This is the long side of the top frame of a plasma cutting table, 3,700 x 1,840 mm outside, and it meets the end members at square corners. Three posts 180 mm square, with 1,580 mm clear between them, end 150 mm below the frame's top, and the member may reach at most 152 mm inward from the outside; ball units with 62 mm flanges sit on top at a pitch of 591.7 mm on a line 75 mm in, the first and last over the corners, each held by two M5 screws at ±22 mm on a diagonal. A cross tube brings 2,060 N into each span and the gantry's rail, carried on the outer face, up to 1,190 N more, under which the member should sag less than 0.2 mm; we build 240 a year.

Sag governs here, not strength. With both loads at mid-span, 3,250 N on 1,580 mm, a 150 x 150 x 5 tube bends by FL³/48EI = 0.13 mm and sees about 10 MPa. A 100 x 100 x 5 tube would sag 0.47 mm. The 150 mm section also fills the height above the posts and gives the ball units a flat seat.

Cold-formed S235 tube needs only sawing. Both ends are mitred at 45°, so the frame's corners close without end caps and the outer length is the full 3,700 mm.

The M5 holes go through the 5 mm top wall. A corner ball unit straddles the mitre, so this beam carries only one of its two holes and the end member takes the other. That makes twelve holes for seven positions. They are tapped after welding, so that the corner pairs line up across the joint.

The part in build123d (millimetres):

```python
"""Side beam, along x about the middle of the tube; the frame's outside is at y = -75 and its top at z = 75."""

from build123d import *

BOTH = (-1, 1)


def row(count, pitch):
    return [(k - (count - 1) / 2) * pitch for k in range(count)]


BED_L = 3700
RIM = 150
WALL = 5
BALL_SCREW = 22
SIDE_BALLS = row(7, (BED_L - RIM) / 6)


def holes(places, d, deep):
    with Locations(*places):
        Cylinder(d / 2, deep, align=(Align.CENTER, Align.CENTER, Align.MAX), mode=Mode.SUBTRACT)


def tube(w, h, wall, length, plane=None):
    """Cold-formed hollow section to EN 10219, along x about the origin unless a plane is given."""
    with BuildSketch(plane or Plane.YZ.offset(-length / 2)) as section:
        RectangleRounded(w, h, 2 * wall)
        RectangleRounded(w - 2 * wall, h - 2 * wall, wall, mode=Mode.SUBTRACT)
    extrude(section.sketch, length)


length = BED_L
balls = SIDE_BALLS

with BuildPart() as beam:
    tube(RIM, RIM, WALL, length)
    for s in BOTH:
        split(bisect_by=Plane((s * (length - RIM) / 2, 0, 0), z_dir=(-s, -1, 0)))
    taps = [(x - BALL_SCREW, -BALL_SCREW) for x in balls[1:]] + [(x + BALL_SCREW, BALL_SCREW) for x in balls[1:-1]] + [(balls[0] + BALL_SCREW, -BALL_SCREW)]
    holes([(x, y, RIM / 2) for x, y in taps], 5, WALL)

result = beam.part
```
